- Small pinion in a servo, carrying 0.095 N m at stall and turning at about 4,400 rpm in grease.
- It runs on a fixed steel pin, 2.48 mm across, and rests on a bronze face, which is height 0.
- A separate hard wheel, 1.1 thick, is bonded on its foot and drives it. The wheel cannot take a press fit.
- It drives a wheel of 48 teeth, module 0.3, shift -0.6, at 9 mm centres, heights 1.4 to 3.0, at 4:1.
- The next gear on the pin starts at 3.3 and may rest on this one's top.
- Bores under 3 mm cannot be ground in the shop.
- Quantity: 1,500 a year.

The thick pin is the difficulty: module 0.3 teeth leave little steel round a 2.5 mm bore. Twelve teeth for 4:1, shifted out by 0.6, give a root circle of 3.21 mm and a wall of 0.35 mm. Ten teeth with the same shift would leave 0.05 mm.

Length is 3.25 mm, which carries the teeth past the driven wheel and stops 0.05 mm short of the gear above, as its thrust face.

The lowest 1.1 mm of the teeth are turned down from 4.5 to 3.9 mm. The wheel's hole fits over these stubs, so they take the torque and the bond only holds it in place.

Stainless 420 hardens in air to 54 HRC. The bore is reamed before that, and has lead-ins of only 0.15 mm because the wall is thin.

The model, in CadQuery:

```python
"""First pinion. Its top is the third gear's thrust face."""

from math import acos, cos, pi, radians, sin, tan
import cadquery as cq

LEAD_IN, THIN_LEAD_IN = 0.3, 0.15


class Gear:
    def __init__(self, module, teeth, shift, backlash=0.01, topped=0):  # backlash: off the tooth's thickness; topped: off the tip diameter
        self.module, self.teeth, self.shift = module, teeth, shift
        self.backlash, self.topped = backlash, topped


PRESSURE_ANGLE = 20
PINION_1 = Gear(0.3, 12, 0.6, topped=0.06)
FACE_1 = 1.1
FACE_2 = 1.6
WHEEL_GAP = 0.3
STUB_1 = 3.9
GEAR_1_Z, END_PLAY = 24.4, 0.1
CENTRE_BORE = 2.5
WHEEL_2_Z = GEAR_1_Z + FACE_1 + WHEEL_GAP
OUTPUT_Z = WHEEL_2_Z + FACE_2 + WHEEL_GAP


def sink(d, z, way, size=LEAD_IN):
    """Chamfer at the mouth of a hole that opens upward (way 1) or downward (way -1)."""
    return cq.Workplane(obj=cq.Solid.makeCone(d / 2 + size, d / 2, size, cq.Vector(0, 0, z), cq.Vector(0, 0, -way)))


def end_break(d, z, way, size=LEAD_IN):
    """What a chamfer takes off the upper (way 1) or lower (way -1) end of a round or toothed piece."""
    return (
        cq.Workplane("XZ")
        .polyline([(d / 2 - 2 * size, z + way * size), (d / 2 + size, z - 2 * way * size), (d / 2 + size, z + way * size)])
        .close()
        .revolve(360, (0, 0, 0), (0, 1, 0))
    )


def tip_d(gear):
    return gear.module * (gear.teeth + 2 + 2 * gear.shift) - gear.topped


def root_d(gear):
    return gear.module * (gear.teeth - 2.5 + 2 * gear.shift)


def flank(gear, tip):
    """Points (radius, half the tooth's angle) up one involute flank, from the root's fillet to that tip diameter."""
    pressure, pitch_r = radians(PRESSURE_ANGLE), gear.module * gear.teeth / 2
    base_r, root_r = pitch_r * cos(pressure), root_d(gear) / 2
    thickness = gear.module * (pi / 2 + 2 * gear.shift * tan(pressure)) - gear.backlash
    start = max(base_r, root_r + 0.4 * gear.module)
    points = []
    for r in (start + (tip / 2 - start) * k / 4 for k in range(5)):
        roll = acos(min(base_r / r, 1))
        points.append((r, thickness / (2 * pitch_r) + tan(pressure) - pressure - tan(roll) + roll))
    return points


def toothed(gear):
    """The outline of a spur gear, with a tooth on +x."""
    rise, root_r, pitch = flank(gear, tip_d(gear)), root_d(gear) / 2, 2 * pi / gear.teeth
    at = lambda r, angle: (r * cos(angle), r * sin(angle))
    (foot_r, foot), (tip_r, land) = rise[0], rise[-1]
    outline = cq.Workplane("XY").moveTo(*at(foot_r, -foot))
    for k in range(gear.teeth):
        mid = k * pitch
        outline = (
            outline.spline([at(r, mid - half) for r, half in rise[1:]], includeCurrent=True)
            .threePointArc(at(tip_r, mid), at(tip_r, mid + land))
            .spline([at(r, mid + half) for r, half in rise[-2::-1]], includeCurrent=True)
            .threePointArc(at(root_r, mid + pitch / 2), at(foot_r, mid + pitch - foot))
        )
    return outline.close()


def bore_lead_in(gear, bore):
    return LEAD_IN if root_d(gear) - bore > 4 * LEAD_IN else THIN_LEAD_IN


gear = PINION_1
length = OUTPUT_Z - END_PLAY / 2 - GEAR_1_Z
bore = CENTRE_BORE
stub_d = STUB_1

part = toothed(gear).moveTo(0, 0).circle(bore / 2).extrude(length)
part = part.cut(cq.Workplane("XY").circle(tip_d(gear)).circle(stub_d / 2).extrude(FACE_1))
for d, z, way in ((stub_d, 0, -1), (tip_d(gear), length, 1)):
    part = part.cut(end_break(d, z, way))
    part = part.cut(sink(bore, z, way, bore_lead_in(gear, bore)))

result = part
```
